This lever turns the pull of a robot's balancing link through a right angle into a spring rod.

It swings about 55° on a fixed 40 mm pin, on two needle bearings of 40 x 50 x 30 mm. Datum: the pin's axis, and the lever's inner face at z = 0, z outward. The pin leaves 85.4 mm between its end faces.

The spring rod's eye, 25 mm wide, bears against z = 0 from the inside at x = -58.7, y = 58.7. The link's washer bears on a face at z = 27.5 from the outside at x = 58.7, y = 58.7; the link's mid-plane is at z = 41. Each is held by a pin with a 25 mm end that enters 7.5 mm and an M12 screw that reaches 21 mm in, tightened to 45 kN.

The rod pulls with 10 to 18 kN and the link with up to 19 kN, for life, in a dry closed housing. 400 a year.

Two 83 mm arms at a right angle carry up to 19 kN each, in planes 53.5 mm apart along the pivot. That offset tips the lever, so I make the hub 85 mm long and put one bearing at each end, 53 mm between centres. The inner bearing then takes about 30 kN.

The shape has a long hub across a flat web, which suits a sand casting at 400 a year. Cast 42CrMo4 gives the M12 threads the strength for 45 kN.

The web is a filled triangle, 25 mm thick with 25 mm corner radii, so the arms brace each other. The hub is 68 mm across and leaves 9 mm round the bearings. A 46 mm boss lifts the link's face by 2.5 mm to z = 27.5, so the web itself needs no facing on that side.

Each pin gets a 25 mm seat 8 mm deep, which takes the shear, with the thread behind it only clamping.

The model, in build123d:

```python
"""Left bell crank."""

import functools
import math
from typing import NamedTuple
from build123d import *

ADD = Mode.ADD
CUT = Mode.SUBTRACT
HERE = Location()
PITCH = {3: 0.5, 4: 0.7, 5: 0.8, 6: 1, 8: 1.25, 10: 1.5, 12: 1.75, 16: 2, 20: 2.5, 24: 3, 30: 2}
SUNK = "ISO10642"
LIGHT_PRESS = 0.02


def sin(a):
    return math.sin(math.radians(a))


def cos(a):
    return math.cos(math.radians(a))


def polar(r, a, centre=(0, 0)):
    return centre[0] + r * cos(a), centre[1] + r * sin(a)


def around(centre, r, a0, a1):
    """Corners whose fillets run together into one arc, anticlockwise from a0 to a1."""
    count = math.ceil((a1 - a0) / 100)
    step = (a1 - a0) / count
    return [(*polar(r / cos(step / 2), a0 + step * (k + 0.5), centre), r) for k in range(count)]


def corners(points):
    """Each corner of a closed outline with the ways to its neighbours and its radius or chamfer."""
    for before, p, after in zip(points[-1:] + points[:-1], points, points[1:] + points[:1]):
        at = Vector(*p[:2])
        yield at, (Vector(*before[:2]) - at).normalized(), (Vector(*after[:2]) - at).normalized(), p[2] if len(p) > 2 else 0


def chamfered(profile):
    """A turned profile of (diameter, z, chamfer) as (radius, z) points."""
    out = []
    for at, back, on, c in corners([(p[0] / 2, *p[1:]) for p in profile]):
        out += [at + back * c, at + on * c] if c else [at]
    return [(p.X, p.Y) for p in out]


def up(z):
    return Pos(0, 0, z)


def down(z):
    """A face at z that looks along -Z; its y runs against the piece's."""
    return Pos(0, 0, z) * Rot(180, 0, 0)


class Screws(NamedTuple):
    """A pattern of screws: their heads bear on seat, and the thread begins grip below it."""
    standard: str
    d: int
    length: int
    seat: Location
    points: list
    grip: float
    sunk: float = 0

    def places(self, *frames):
        return [frame * self.seat * Pos(*p) for frame in frames or [HERE] for p in self.points]

    @property
    def thread_end(self):
        return self.length + 2 * PITCH[self.d]


SPRING_Z = 285
BELL_ARM = 83
BELL_T = 25
LINK_Z = 325
PIN_D = 25
BELL_ENDS = [polar(BELL_ARM, 45), polar(BELL_ARM, 135)]
NEEDLE_40 = (40, 50, 30)
EYE_W = 25
EYE_SEAT = 8
BELL_HUB = 85
BELL_Z = SPRING_Z + EYE_W / 2
EYE_SCREW = Screws(SUNK, 12, 50, down(-EYE_W - 4), [(0, 0)], EYE_W + 4 + EYE_SEAT)  # clamps the bearing's inner ring between the pin's head and the crank with 45 kN; the pin's end takes the shear
LINK_FACE = up(LINK_Z - BELL_Z)
BELL_PINS = [(Pos(*BELL_ENDS[0]), BELL_T), (LINK_FACE * Pos(*BELL_ENDS[1]) * down(0), LINK_Z - BELL_Z)]  # their faces, and the metal behind each


def outline(points, on=HERE):
    """A sketch through corners (x, y, radius)."""
    marks = []
    for at, back, ahead, r in corners(points):
        half = math.acos(max(-1, min(1, back.dot(ahead)))) / 2
        reach = r / math.tan(half)
        marks.append((at + back * reach, at + (back + ahead).normalized() * (r / math.sin(half) - r) if r else None, at + ahead * reach))
    with BuildSketch(Plane(on)) as sketch:
        with BuildLine():
            for (start, middle, end), following in zip(marks, marks[1:] + marks[:1]):
                if middle is not None:
                    ThreePointArc(start, middle, end)
                if (following[0] - end).length > 1e-4:
                    Line(end, following[0])
        make_face()
    return sketch.sketch


def slab(points, z0, z1, on=HERE, mode=ADD, draft=0, edge=0):
    """An outline extruded from z0 to z1, with draft toward z1 and a radius on the edge there."""
    with BuildPart() as block:
        extrude(outline(points, up(z0)) if z1 > z0 else outline([(p[0], -p[1], *p[2:]) for p in points], down(z0)), abs(z1 - z0), taper=draft)
        if edge:
            fillet(block.faces().sort_by(Axis.Z)[-1 if z1 > z0 else 0].edges(), edge)
    add(on * block.part, mode=mode)


def rounds(d, z0, z1, at=((0, 0),), on=HERE, mode=ADD):
    """Bosses, or with CUT holes, along the Z of on."""
    add([on * Pos(*p[:2], min(z0, z1)) * Solid.make_cylinder(d / 2, abs(z1 - z0)) for p in at], mode=mode)


def turned(profile, places=(HERE,), mode=ADD):
    with BuildPart() as body:
        revolve(outline(chamfered(profile), Plane.XZ.location), Axis.Z)
    add([place * body.part for place in places], mode=mode)


def seat(d, mouth, floor, at=((0, 0),), on=HERE, lead=0.8):
    """Bores with a lead-in at the mouth."""
    inward = math.copysign(lead, floor - mouth)
    turned([(0, mouth), (d + 2 * lead, mouth), (d, mouth + inward), (d, floor), (0, floor)], [on * Pos(*p) for p in at], CUT)


def tapped(screws, *frames, through=0):
    """Threads, blind with the drill's run-out, or through so much metal."""
    d, top, end = screws.d, -screws.grip + 0.2, -screws.thread_end
    core, floor = round(d - PITCH[d], 1), end - 2 * PITCH[d]
    low = [(d, -screws.grip - through), (0, -screws.grip - through)] if through else [(d, end), (core, end), (core, floor), (0, floor)]
    turned([(0, top), (d, top), *low], screws.places(*frames), CUT)


def eye_pin_seat(on, thickness):
    seat(PIN_D, 0, EYE_SEAT, on=on, lead=0.3)
    tapped(EYE_SCREW, on, through=thickness - EYE_SEAT)


def bell_crank_casting(stock=0):
    with BuildPart() as crank:
        slab([*around((0, 0), 25, 225, 315), *around(BELL_ENDS[0], 25, -45, 90), *around(BELL_ENDS[1], 25, 90, 225)], -stock, BELL_T)
        rounds(68, -stock, BELL_HUB + stock)
        rounds(46, -10, stock, BELL_ENDS[1:], LINK_FACE)
        rounds(NEEDLE_40[1] - LIGHT_PRESS - 2 * stock, -10, BELL_HUB + 10, mode=CUT)
    return crank.part


@functools.cache
def make_right_bell_crank():
    with BuildPart() as crank:
        add(bell_crank_casting())
        seat(NEEDLE_40[1] - LIGHT_PRESS, 0, 5)
        seat(NEEDLE_40[1] - LIGHT_PRESS, BELL_HUB, BELL_HUB - 5)
        for pin in BELL_PINS:
            eye_pin_seat(*pin)
    return crank.part


with BuildPart() as crank:
    mirror(make_right_bell_crank(), Plane.YZ)

result = crank.part
```
